Dry quartz sand, with grains from 0.2 mm, must stay inside a fuse link when its end plate is screwed on. A seal is needed between that plate and the housing. Positions are from the housing's axis.

- The housing's ground end is a bulged square whose flat face reaches 27.5 at mid-side, around a 46 mm opening. A brass slab, flush with the end, closes part of the opening.
- The plate lies 0.42 from both faces when tight.
- A contact blade, 6 × 25 upright, round on top and with a 60° V below, passes through, centred 3 below the axis.
- Four 3.9 screws pass on a 40.5 square, and two M4 screws 9 either side of the blade's centre.
- Sand is poured through a 6.3 hole in the plate, 18 above the axis. A plug up to 7 across then fills it.
- Above 28.3 the plate steps inward.
- It must bear the heat of a loaded fuse, over 100 °C near the blade.
- 200,000 a year.

The seal has to bridge ceramic and brass that are flush only within their tolerances, and stay sound when hot. Aramid paper of 0.5 mm does this. Closing the plate to 0.42 mm squeezes it by 0.08.

A steel-rule die cuts it in one stroke. The die needs webs of about 3 mm, and that governs the layout. The narrowest, between a corner hole and the rim, is 3.1 mm, and 3.5 mm is left between the blade's slot and its screws.

The outline runs 2 mm inside the housing's, so it covers the flat face and ends short of the plate's step. The slot follows the blade with 0.25 mm of play. Sand cannot use that gap, because the slab behind presses the paper all round it. Screw holes of 4.8 and 4.5 mm let the screws pass freely. The 7.5 mm opening leaves the sand's path clear and gives the plug room.

The part in CadQuery (millimetres):

```python
"""Gasket."""

from math import cos, radians, sin, sqrt, tan
import cadquery as cq

BODY_W = 59
SIDE_R = 130
CORNER_R = 8
SCREW_PITCH = 40.5
GASKET_T = 0.5
GASKET_INSET = 2
GASKET_HOLE_D = 7.5
BLADE_T = 6
BLADE_H = 25
BLADE_DROP = 3
EDGE_ANGLE = 60
EDGE_R = 0.5
SLOT_PLAY = 0.25
FILL_Y = 18
BLADE_SCREW_PITCH = 18
CORNER_HOLE_D = 4.8
BLADE_HOLE_D = 4.5
CORNERS = [(x * SCREW_PITCH / 2, y * SCREW_PITCH / 2) for y in (1, -1) for x in (-1, 1)]
BLADE_SCREWS = [(x * BLADE_SCREW_PITCH / 2, -BLADE_DROP) for x in (-1, 1)]


def body(thickness, inset=0):
    """Four bowed sides with rounded corners."""
    side = BODY_W / 2 - inset
    centre = SIDE_R - BODY_W / 2
    corner = (sqrt(2 * (SIDE_R - inset) ** 2 - centre**2) - centre) / 2
    return (
        cq.Workplane("XY")
        .moveTo(corner, corner)
        .threePointArc((0, side), (-corner, corner))
        .threePointArc((-side, 0), (-corner, -corner))
        .threePointArc((0, -side), (corner, -corner))
        .threePointArc((side, 0), (corner, corner))
        .close()
        .extrude(thickness)
        .edges("|Z")
        .fillet(CORNER_R - inset)
    )


def blade_slot(thickness, play):
    """The blade's section, round on top and with a V below, widened by the play all round."""
    half, slope = BLADE_T / 2, tan(radians(EDGE_ANGLE / 2))
    crown = BLADE_H / 2 - half
    apex = EDGE_R - BLADE_H / 2 - EDGE_R * sqrt(1 + 1 / slope**2)
    shoulder = apex + half / slope
    # ends of the arc that rounds the edge of the V
    edge_x = EDGE_R * cos(radians(EDGE_ANGLE / 2))
    edge_y = EDGE_R - BLADE_H / 2 - EDGE_R * sin(radians(EDGE_ANGLE / 2))
    return (
        cq.Workplane("XY", origin=(0, -BLADE_DROP, 0))
        .moveTo(-half, crown)
        .threePointArc((0, crown + half), (half, crown))
        .lineTo(half, shoulder)
        .lineTo(edge_x, edge_y)
        .threePointArc((0, -BLADE_H / 2), (-edge_x, edge_y))
        .lineTo(-half, shoulder)
        .close()
        .offset2D(play, "arc")
        .extrude(thickness)
    )


hole_d = GASKET_HOLE_D
hole_y = FILL_Y

gasket = (
    body(GASKET_T, GASKET_INSET)
    .cut(blade_slot(GASKET_T, SLOT_PLAY))
    .faces(">Z")
    .workplane(origin=(0, 0, 0))
    .pushPoints(CORNERS)
    .hole(CORNER_HOLE_D)
    .pushPoints(BLADE_SCREWS)
    .hole(BLADE_HOLE_D)
    .pushPoints([(0, hole_y)])
    .hole(hole_d)
)

result = gasket
```
